Body of a wrist joint in a robot arm, which holds gear and motor and is itself held at its side by the part of the arm before it. The next link hangs on the gear's output, at the front. The origin is where the joint's axis z (toward the cap) meets the port's axis x.
- Gear and front flange: Ø70, entering at z = −45, stopped at −19; eight M3 on Ø64 from 22.5°, reaching 5.5 past the stop.
- Stator: Ø50, z = −6 to 2, glued.
- Rear flange: Ø48 spigot, seat at 8.5; four M4 on Ø57 at 22.5, 112.5, 247.5 and 337.5°.
- These seats: coaxial within 0.025, the rear flange's within 0.02.
- Cap: rim Ø76, slanted 15°, crossing the axis at 30, highest over the port.
- Port: rim at x = 49.5; a Ø69.9 flange enters by 5; ten M3 on Ø61, every 30° except toward and away from the cap; a radial M2.5 on the cap's side.
- Four wires pass from port to cap.
- 34 N m peak; dust; 6,000 a year.

At 6,000 a year a die pays, and A380 fills the thin ribs that this body needs. Cores draw from the front, the back and the port, with at least 1° of draft. The outer wall is about 3 mm, but only 2.4 round the gear in front of the wavy step, and 2 round the port's flange.

The stator sits in a sleeve with 3.5 mm of wall. Eight ribs tie it to the barrel, and they stand where the gear's screws need metal, with open pockets between them.

Seats are milled after casting, from 0.5 mm of stock on the faces. The bores step down from Ø70 to Ø50 to Ø48, so one set-up from the front reaches all three and keeps them coaxial. The stator stops on the last step.

The port has rings and radial ribs instead of solid metal. Ribs that carry a screw are about 6.4 wide, the others 2. A window in the barrel's wall leads the wires up under the cap. Powder coating protects the outside.

The part in CadQuery (millimetres):

```python
"""Small housing."""

import math
import cadquery as cq

WRIST_OFFSET = 102.5  # forearm to J5, and J4 to J6
LEAD_IN = 0.4
BOND = 0.05  # the stator's play on the diameter, for the glue
PITCH = {3: 0.5, 4: 0.7}
DRILL_POINT = 140
DRAFT = 1
r = 38  # barrel
port_r = 37
blend = 4  # between barrel and port
front = -45  # front face of the housing
out = 53  # centre to the rim of the neighbour's port
rim = 30  # height of the slanted rim on the axis
slant = 15
crease = (-42, -38, -30, -29, -34, -40, -42)  # wavy step, each 30 degrees from the port
top = 59  # of the cap
screw = 3  # of coupling, gear, front and output flange; the rear flange takes M4 in both sizes
flange_r = 35
recess = 5  # of the port, for the flange
coupling_r = 30.5
coupling_angles = [a for a in range(0, 360, 30) if a % 180]
coupling_thread = 8
locator = 2.5  # radial locating screw
port_rings = (11, 13, 25.5, 27.5, 34)  # edges of the port's pockets
port_rib = 2
port_floor = 22
open_pockets = 4  # inner pockets that are merged for the wires
way_width = 14  # width of the wire way
gear_r = 35
gear_length = 23.5
gear_ring = 16.5  # width of its crossed roller bearing
gear_screw_r = 32
gear_screws = 8
gear_screw = 25
disc = 3  # thickness of the front flange
stator_r = 25
stack = (-6, 2)
sleeve = 3.5  # wall round the stator
wall = 3
deck = 8.5  # seat of the rear flange
deck_bore = 24
deck_screw_r = 28.5
deck_angles = (22.5, 112.5, 247.5, 337.5)
CREASE = 0.6  # depth of the wavy step
CAST_STOCK = 0.5
FLARE, FLARE_HEIGHT = 0.8, 6  # of the barrel under its rim

port = WRIST_OFFSET - out  # centre to the rim of its own port
back = front - 0.5  # of the output flange, on the gear
gear_end = back + gear_length
shoulder = gear_end + disc
gear_angles = [(k + 0.5) * 360 / gear_screws for k in range(gear_screws)]


def polar(radius, angle):
    return radius * math.cos(math.radians(angle)), radius * math.sin(math.radians(angle))


def around(radius, angles):
    return [polar(radius, a) for a in angles]


def lean(length, angle=DRAFT):
    return length * math.tan(math.radians(angle))


def port_plane(offset=0):
    return cq.Plane(origin=(port + offset, 0, 0), xDir=(0, 0, 1), normal=(1, 0, 0))


def rim_plane(height=0):
    """The plane of the slanted rim, lifted along the axis."""
    c, s = polar(1, slant)
    return cq.Plane(origin=(0, 0, rim + height / c), xDir=(c, 0, s), normal=(-s, 0, c))


def turn(profile, on=cq.Plane.XY()):
    """Revolves a half section of (r, z) about the normal of a plane."""
    solid = cq.Workplane("XZ").polyline(profile).close().revolve(360, (0, 0, 0), (0, 1, 0)).val()
    return cq.Workplane(obj=solid.moved(cq.Location(on)))


def ring_section(inner, outer, low, high):
    return [(inner, low), (outer, low), (outer, high), (inner, high)]


def at_spots(plane, spots, shape):
    return cq.Workplane(plane).pushPoints(spots).eachpoint(lambda loc: shape.moved(loc), True)


def tapped(plane, spots, d, depth):
    """Threads, with the drilled core two pitches deeper."""
    core = (d - PITCH[d]) / 2
    full = depth + 2 * PITCH[d]
    point = core / math.tan(math.radians(DRILL_POINT / 2))
    tool = turn([(0, 0), (d / 2, 0), (d / 2, -depth), (core, -depth), (core, -full), (0, -full - point)])
    return at_spots(plane, spots, tool.val())


def crease_line(radius, shift):
    heights = crease + crease[-2:0:-1]
    fine = cq.Edge.makeSpline(
        [cq.Vector(*polar(1, 30 * k), z) for k, z in enumerate(heights)],
        periodic=True,
        parameters=[float(k) for k in range(13)],
    )
    return [cq.Vector(*polar(radius, 10 * k), fine.positionAt(k / 3, mode="parameter").z + shift) for k in range(36)]


def closed_spline(row):
    edge = cq.Edge.makeSpline(row, periodic=True, parameters=[float(k) for k in range(37)])
    return cq.Wire.assembleEdges([edge])


def corner_arc(arc_r, centre_r, lateral, side, span):
    """Start on the rib's side, middle, and end on the ring of a rounded corner.

    The corner's centre lies at centre_r from the axis; lateral and side are
    the distances of centre and side from the middle of the rib.
    """
    along = cq.Vector(*polar(1, span / 2))
    across = cq.Vector(along.y, -along.x)
    reach = math.sqrt(centre_r**2 - lateral**2)
    centre = along * reach + across * lateral
    start = along * reach + across * side
    end = centre * (arc_r / centre_r)
    middle = centre + ((start - centre) + (end - centre)).normalized() * abs(arc_r - centre_r)
    return [(p.x, p.y) for p in (start, middle, end)]


def sector(inner, outer, span, rib, deep, draft, corner=1.5, eye_corner=None):
    """The pocket between two ribs, about +x, narrowing downward from its mouth.

    With an eye_corner it opens into the full round of the inner radius.
    """
    sections = []
    for inset, z in ((0, 0), (lean(deep, draft), -deep)):
        side = rib / 2 + inset
        a, b, c = corner_arc(outer - inset, outer - corner, rib / 2 + corner, side, span)
        if eye_corner:
            d, e, f = corner_arc(inner - inset, inner + eye_corner, rib / 2 - eye_corner, side, span)
            middle = inset - inner
        else:
            d, e, f = corner_arc(inner + inset, inner + corner, rib / 2 + corner, side, span)
            middle = inner + inset
        sections.append(
            cq.Workplane("XY", origin=(0, 0, z))
            .moveTo(d[0], -d[1])
            .lineTo(a[0], -a[1])
            .threePointArc((b[0], -b[1]), (c[0], -c[1]))
            .threePointArc((outer - inset, 0), c)
            .threePointArc(b, a)
            .lineTo(*d)
            .threePointArc(e, f)
            .threePointArc((middle, 0), (f[0], -f[1]))
            .threePointArc((e[0], -e[1]), (d[0], -d[1]))
            .wire()
            .val()
        )
    return cq.Solid.makeLoft(sections, True)


def housing_skin():
    """Barrel and port as cast, blended, with the wavy step and the slanted, flared rim."""
    low = front - 15
    skin = (
        cq.Workplane("XY", origin=(0, 0, low))
        .circle(r)
        .extrude(top - low)
        .rotate((0, 0, 0), (0, 0, 1), 180)
        .union(cq.Workplane(port_plane(CAST_STOCK)).circle(port_r).extrude(-port - CAST_STOCK))
    )
    skin = skin.edges().filter(lambda e: e.geomType() not in ("CIRCLE", "LINE")).fillet(blend)

    inner, outer = crease_line(r - 2 * CREASE, -4), crease_line(r + CREASE / 2, 1)
    rows = [
        [cq.Vector(p.x, p.y, low - 1) for p in inner],
        inner,
        outer,
        [cq.Vector(2 * p.x, 2 * p.y, p.z) for p in outer],
        [cq.Vector(2 * p.x, 2 * p.y, 1) for p in outer],
    ]
    behind = cq.Solid.makeLoft([closed_spline(row) for row in rows], True)
    step = turn(ring_section(r - CREASE, r + 1, low, 0)).rotate((0, 0, 0), (0, 0, 1), 180).cut(behind)
    skin = skin.cut(step)

    ellipses = [
        cq.Workplane(rim_plane(h)).ellipse((r + more) / math.cos(math.radians(slant)), r + more).val()
        for more, h in ((-FLARE / 2, -FLARE_HEIGHT), (FLARE, -FLARE_HEIGHT / 4), (FLARE, 1))
    ]
    skin = skin.union(cq.Workplane(obj=cq.Solid.makeLoft(ellipses, True)))

    below = cq.Workplane("XY", origin=(0, 0, front - CAST_STOCK)).rect(6 * r, 6 * r).extrude(-2 * r)
    above = cq.Workplane(rim_plane()).rect(6 * r, 6 * r).extrude(2 * top)
    return skin.cut(below).cut(above)


def front_core():
    """The rooms of gear and stator as cast."""
    start, step, ledge, end = front - CAST_STOCK, shoulder - CAST_STOCK, stack[1] - CAST_STOCK, deck + CAST_STOCK
    steps = []
    for radius, low, high in ((gear_r, start, step), (stator_r, step, ledge), (deck_bore, ledge, end)):
        steps += [(radius - 0.3, low), (radius - 0.3 - lean(high - low), high)]
    return turn([(0, start), *steps, (0, end)])


def rear_core():
    """The room under the cap, and the pockets between the ribs round the stator."""
    floor, room = deck + CAST_STOCK, r - wall
    core = turn([(0, floor), (room - 0.3, floor), (room - 0.3 + lean(top - floor), top), (0, top)])
    core = core.rotate((0, 0, 0), (0, 0, 1), 180)
    pocket = sector(stator_r + sleeve, room - 0.8, 360 / gear_screws, sleeve, floor - shoulder - sleeve, DRAFT)
    pocket = cq.Workplane(obj=pocket).translate((0, 0, floor))
    for k in range(gear_screws):
        core = core.union(pocket.rotate((0, 0, 0), (0, 0, 1), k * 360 / gear_screws))
    # screw bosses
    height = floor - shoulder
    deck_boss = cq.Solid.makeCone(4.2 + lean(height), 4.2, height)
    gear_boss = cq.Solid.makeCone(screw + 0.6, screw + 0.2, 11)
    base = cq.Plane(origin=(0, 0, shoulder))
    core = core.cut(at_spots(base, around(deck_screw_r, deck_angles), deck_boss))
    return core.cut(at_spots(base, around(gear_screw_r, gear_angles), gear_boss))


def port_core():
    """The pockets between the port's rings and ribs, and the wire way to the room under the cap."""
    eye, a, b, c, d = port_rings
    face = port_plane(CAST_STOCK - recess)
    depth = face.origin.x - port_floor
    draft = 1.5 * DRAFT

    def on_face(shape, angle=0):
        place = cq.Location(face) * cq.Location((0, 0, 0), (0, 0, 1), angle)
        return cq.Workplane(obj=shape.moved(place))

    core = on_face(sector(eye, b, 30 * open_pockets, port_rib, depth, draft, eye_corner=2))
    for angle in range(coupling_angles[0], coupling_angles[0] + 360, 30):
        # ribs with a screw are thicker
        before, after = (screw + 3.4 if (angle + k) % 360 in coupling_angles else port_rib for k in (0, 30))
        middle = angle + 15 + math.degrees((before - after) / 4 / coupling_r)
        core = core.union(on_face(sector(c, d, 30, (before + after) / 2, depth, draft), middle))
    inner = sector(a, b, 30, port_rib, depth, draft)
    for angle in range(15 + 15 * open_pockets, 360 - 15 * open_pockets, 30):
        core = core.union(on_face(inner, angle))
    barrel = cq.Workplane("XY").circle(r).extrude(2 * r, both=True).rotate((0, 0, 0), (0, 0, 1), 180)
    core = core.cut(barrel)

    window_depth = face.origin.x - r + wall + 2
    inset = lean(window_depth, draft)
    length = b - deck - 4
    mouth = cq.Sketch().rect(length, way_width).vertices().fillet(2).reset()
    end = cq.Sketch().rect(length - 2 * inset, way_width - 2 * inset).vertices().fillet(2 - inset).reset()
    window = (
        cq.Workplane("XY", origin=((deck + b) / 2, 0, 0))
        .placeSketch(mouth, end.moved(cq.Location((0, 0, -window_depth))))
        .loft()
    )
    core = core.union(on_face(window.val()))
    return core.union(turn([(0, 0), (flange_r - 0.5, 0), (flange_r - 0.3, recess), (0, recess)], face))


piece = housing_skin()
for core in (front_core(), rear_core(), port_core()):
    piece = piece.cut(core)

seat, deck_r = stator_r + BOND / 2, r - wall - 0.5
piece = piece.cut(
    turn(
        [
            (0, front - 2),
            (r + 2, front - 2),
            (r + 2, front),
            (gear_r + LEAD_IN, front),
            (gear_r, front + LEAD_IN),
            (gear_r, shoulder),
            (seat + LEAD_IN, shoulder),
            (seat, shoulder + LEAD_IN),
            (seat, stack[1]),
            (deck_bore, stack[1]),
            (deck_bore, deck - LEAD_IN),
            (deck_bore + LEAD_IN, deck),
            (deck_r, deck),
            (deck_r, deck + 1),
            (0, deck + 1),
        ]
    )
)

# recess of the port
piece = piece.cut(
    turn(
        [
            (0, -recess),
            (flange_r, -recess),
            (flange_r, -LEAD_IN),
            (flange_r + LEAD_IN, 0),
            (r + 2, 0),
            (r + 2, 3),
            (0, 3),
        ],
        port_plane(),
    )
)

# threads for gear, rear flange and coupling
gear_seat = cq.Plane(origin=(0, 0, shoulder), xDir=(1, 0, 0), normal=(0, 0, -1))
gear_spots = [(x, -y) for x, y in around(gear_screw_r, gear_angles)]
piece = piece.cut(tapped(gear_seat, gear_spots, screw, gear_screw - gear_ring - disc + 1.2))
piece = piece.cut(tapped(cq.Plane(origin=(0, 0, deck)), around(deck_screw_r, deck_angles), 4, 6.7))
piece = piece.cut(tapped(port_plane(-recess), around(coupling_r, coupling_angles), screw, coupling_thread))

# hole for the locating screw in the port's rim
piece = piece.cut(
    cq.Workplane("XY", origin=(port - recess / 2, 0, port_r + 0.8))
    .circle((locator + 0.2) / 2)
    .extrude(-(port_r + 1.2 - flange_r))
)

result = piece
```
